A tug finds its way with a sensor that reads the field of magnetic tape on the floor. This part holds the sensor at the front of the steering drive unit. Datum: floor and centre line.

- The drive unit offers the front ends of two upright plates, 12.7 mm thick, centred at x ±78.35. Each has M5 threads at heights of 58 and 76.
- The sensor is 165 wide, 25 high and 30 deep, and weighs 0.25 kg. Its underside must run 25 mm above the floor.
- Two M4 screws pass through the sensor from the front, at x ±60 and mid-height.
- Its lead leaves the back at x 46, mid-height, in an 8 mm sleeve.
- Between the plates, a motor's gearhead comes flush with their front ends, from x -72 to -22 and from 30 to 120 high. Nothing may stand out behind the part there.
- Nothing near the sensor may distort the tape's field.
- Expect shocks of 5 g. Yearly need: 200.

The field decides the material: a steel plate right behind the sensor would draw the tape's flux, so this is aluminium 5052.

The sensor's back lies parallel to the ends of the two plates, so the part stays flat. It is laser cut from 4.76 mm sheet, 169.4 × 57 mm, with no bends. The width matches the outer faces of the two plates.

Four 5.5 mm holes take the M5 screws. The sensor's screws go into two M4 threads cut in the sheet, which is thick enough for nearly seven turns, so no nuts are needed behind it. Screws M4 × 35 on 0.8 mm washers end 0.56 mm short of the sheet's back, clear of the gearhead; longer ones would strike it. A 10 mm hole passes the sleeved lead.

The lower edge is 27 mm above the floor, 2 mm higher than the sensor's underside, so the bracket is not the lowest point. A 5 g shock is only 12 N, which this thickness carries easily.

The model, in CadQuery:

```python
"""Tape bracket, drawn lying flat: x from the centre line, y up from the floor, z forward from the plates' ends."""

import cadquery as cq

PLATE_5 = 4.76
CLEAR = {3: 3.4, 4: 4.5, 5: 5.5, 6: 6.6, 8: 9}  # clearance holes, ISO 273
CHEEK_IN = 72
CHEEK_T = 12.7
CHEEK_OUT = CHEEK_IN + CHEEK_T
CHEEK_END_ZS = (58, 76)
TAPE_SENSOR, TAPE_Z, TAPE_SCREW_X, TAPE_LEAD_X = (165, 30, 25), 25, 60, 46
TAPE_SLEEVE = 8


def pair(x, y):
    return [(x, y), (-x, y)]


TAPE_BRACKET_SCREWS = [p for z in CHEEK_END_ZS for p in pair(CHEEK_IN + CHEEK_T / 2, z)]
TAPE_MID = TAPE_Z + TAPE_SENSOR[2] / 2

low, high = TAPE_Z + 2, CHEEK_END_ZS[1] + 8
bracket = (
    cq.Workplane("XY")
    .center(0, (low + high) / 2)
    .rect(2 * CHEEK_OUT, high - low)
    .extrude(PLATE_5)
    .edges("|Z")
    .fillet(2)
)
bracket = (
    bracket.cut(cq.Workplane("XY").pushPoints(TAPE_BRACKET_SCREWS).circle(CLEAR[5] / 2).extrude(PLATE_5))
    .cut(cq.Workplane("XY").pushPoints(pair(TAPE_SCREW_X, TAPE_MID)).circle(4 / 2).extrude(PLATE_5))
    .cut(cq.Workplane("XY").center(TAPE_LEAD_X, TAPE_MID).circle((TAPE_SLEEVE + 2) / 2).extrude(PLATE_5))
)

result = bracket
```
